We need the piece that makes seed run to both sides of a bird feeder's flat floor. Take the centre of the floor's top as datum.

- Side walls stand 60 mm to left and right. Each has a feed opening 70 mm long, from floor level to 22 mm up.
- End walls stand 60 mm to front and rear. The floor's grain runs between them, and the floor swells across it.
- Four 4.5 mm drain holes, centred 49.5 mm towards the sides and 48 mm towards the ends, must stay open.
- In spring a flat plate lies 32.5 mm above the floor, over your piece.
- A 4 mm post screw with an 8 mm head is driven down through the floor's centre, from above.

Sunflower seed stands at 20 to 30 degrees. The piece gets damp and is scrubbed. We make 10,000 a year.

Seed has to slide to two sides, so I make a ridge, steeper than the 30 degrees at which seed can stand. The drain holes begin 47.25 mm from the centre, which limits the width; I take 92 mm. The plate above limits the height. At 35 degrees the crest comes to 31.8 mm and clears the plate by 0.7 mm; at 40 degrees it would reach 38 mm and hit it. The passage to the opening's top edge is 25 mm, more than the opening's own 22.

It is one pine strip, ripped with a tilted blade and cut to 119 mm, 1 mm short of the room. Its grain runs with the floor's, so the two can be glued and swell together. The toes are 1 mm thick and the crest is 4 mm wide, so there are no feather edges to break. A 10 mm hole down the middle passes the screw's head and the driver.

The model, in FreeCAD:

```python
"""Seed slope."""

from math import radians, tan
import FreeCAD as App
import Part
from FreeCAD import Vector

ROOM = 120
BETWEEN = ROOM - 1  # length of what stands between the ends
SLOPE_WIDTH, SLOPE_ANGLE, SLOPE_CREST, SLOPE_TOE = 92, 35, 4, 1
POLE_WELL = 10
SLOPE_HEIGHT = SLOPE_TOE + (SLOPE_WIDTH - SLOPE_CREST) / 2 * tan(radians(SLOPE_ANGLE))
SLOPE_SECTION = [(-SLOPE_WIDTH / 2, 0), (SLOPE_WIDTH / 2, 0), (SLOPE_WIDTH / 2, SLOPE_TOE),
                 (SLOPE_CREST / 2, SLOPE_HEIGHT), (-SLOPE_CREST / 2, SLOPE_HEIGHT), (-SLOPE_WIDTH / 2, SLOPE_TOE)]


def strip(section, length):
    points = [Vector(-length / 2, y, z) for y, z in section]
    face = Part.Face(Part.makePolygon(points + points[:1]))
    return face.extrude(Vector(length, 0, 0))


well = Part.makeCylinder(POLE_WELL / 2, SLOPE_HEIGHT + 2, Vector(0, 0, -1))
result = strip(SLOPE_SECTION, BETWEEN).cut(well)
Part.show(result)
```
